Campers set the flame of a small gas stove with this piece, often with cold or gloved fingers.

1. It fits a horizontal 5 mm brass stem with a straight knurl, which runs from 32.5 to 39 mm out from the stove's upright axis.
2. The stove's body ends at 20.5 mm on the same line. The stem moves outward by 1 mm over its two turns.
3. The cartridge's rim lies 24 mm below the stem's axis.
4. Nothing may reach further out than 50 mm, so that the stove packs.
5. It must pass on 0.6 Nm, and must not work loose.
6. Fingers should find its grip without looking, and its position should show.
7. It sits beside a burner, in warm air and rain.
8. Quantity: 200,000 a year.

A hollow moulding in PA6 gives the grip its shape and keeps heat from the fingers. The outside is a tapering barrel, 21 mm across at the foot and 21.5 long, reaching 46 mm from the stove's axis. Its foot stands 4 mm clear of the body when shut.

Two scooped flutes, 2.2 mm deep at the tip and fading toward the foot, give thumb and finger opposite faces to push on. An off-centre rim at the foot stands 0.8 mm proud on one side and shows the position within a turn.

Walls are 1.6 mm. Inside, a hub and a 1.2 mm web carry the torque from the flutes to the stem, which avoids a thick core that would sink as it cools. The hub's bore is 4.9 mm over the knurl's 6.5 mm length, so the knob presses on and the knurl bites. Nearer the mouth it is wider, which guides the stem in. The mould parts at the open end.

The part in CadQuery (millimetres):

```python
"""Knob. The origin is the centre of its open foot, and Z points outward along the stem.

stem_end, knurl_x and knob_x (the foot, valve shut) are measured from the stove's upright axis.
"""

import cadquery as cq
from math import cos, radians, sin

stem_d = 5
stem_end = 39
knurl_x = 32.5  # a straight knurl from here to the end of the stem drives the knob
knob_x, knob_l, knob_wall = 24.5, 21.5, 1.6
knob_r, knob_waist_r, knob_tip_r = 10.5, 9.65, 7.6
flute_r, flute_depth, flute_slope = 5, 2.2, 19
marker_h, marker_w, marker_angle = 0.9, 1.3, -53
hub_r, hub_z, knob_grip = 3.8, 2, 0.1


def polar(r, angle):
    return r * cos(radians(angle)), r * sin(radians(angle))


def knob_form(inset=0):
    """A tapering barrel with two finger flutes; with an inset, the hollow inside it."""
    foot, tip = (knob_r - inset, 0), (knob_tip_r - inset * 0.8, knob_l - inset)
    form = (
        cq.Workplane("XZ")
        .moveTo(*foot)
        .threePointArc((knob_waist_r - inset, knob_l / 2), tip)
        .lineTo(0, knob_l - inset)
        .lineTo(0, 0)
        .close()
        .revolve(360, (0, 0, 0), (0, 1, 0))
    )
    flute = (
        cq.Workplane("XY")
        .cylinder(3 * knob_l, flute_r + inset)
        .rotate((0, 0, 0), (1, 0, 0), flute_slope)
        .translate((0, knob_tip_r - flute_depth + flute_r / cos(radians(flute_slope)), knob_l))
    )
    return (
        form.cut(flute)
        .cut(flute.rotate((0, 0, 0), (0, 0, 1), 180))
        .edges(">Z")
        .fillet(0.6)
    )


knob = (
    cq.Workplane("XY")
    .center(*polar(marker_h, marker_angle))
    .circle(knob_r - 0.1)
    .extrude(marker_w)
    .edges(">Z")
    .fillet(marker_w / 2)
    .union(knob_form())
)

# Hollow, with a hub, a web and a bore for the spindle's knurl
knob = knob.cut(knob_form(knob_wall))
hub = (
    cq.Workplane("XY", origin=(0, 0, hub_z))
    .placeSketch(cq.Sketch().circle(hub_r).rect(1.2, 2 * knob_r).clean())
    .extrude(knob_l - hub_z, taper=-0.6)
    .intersect(knob_form(knob_wall / 2))
)
grip_r, grip_z, end_z = (stem_d - knob_grip) / 2, knurl_x - knob_x, stem_end - knob_x
bore = (
    cq.Workplane("XZ")
    .polyline([
        (0, hub_z), (stem_d / 2 + 0.25, hub_z), (stem_d / 2 + 0.15, grip_z - 0.5), (grip_r, grip_z), (grip_r, end_z),
        (grip_r - 0.6, end_z), (grip_r - 0.7, knob_l - knob_wall), (0, knob_l - knob_wall),
    ])
    .close()
    .revolve(360, (0, 0, 0), (0, 1, 0))
)

result = knob.union(hub).cut(bore)
```
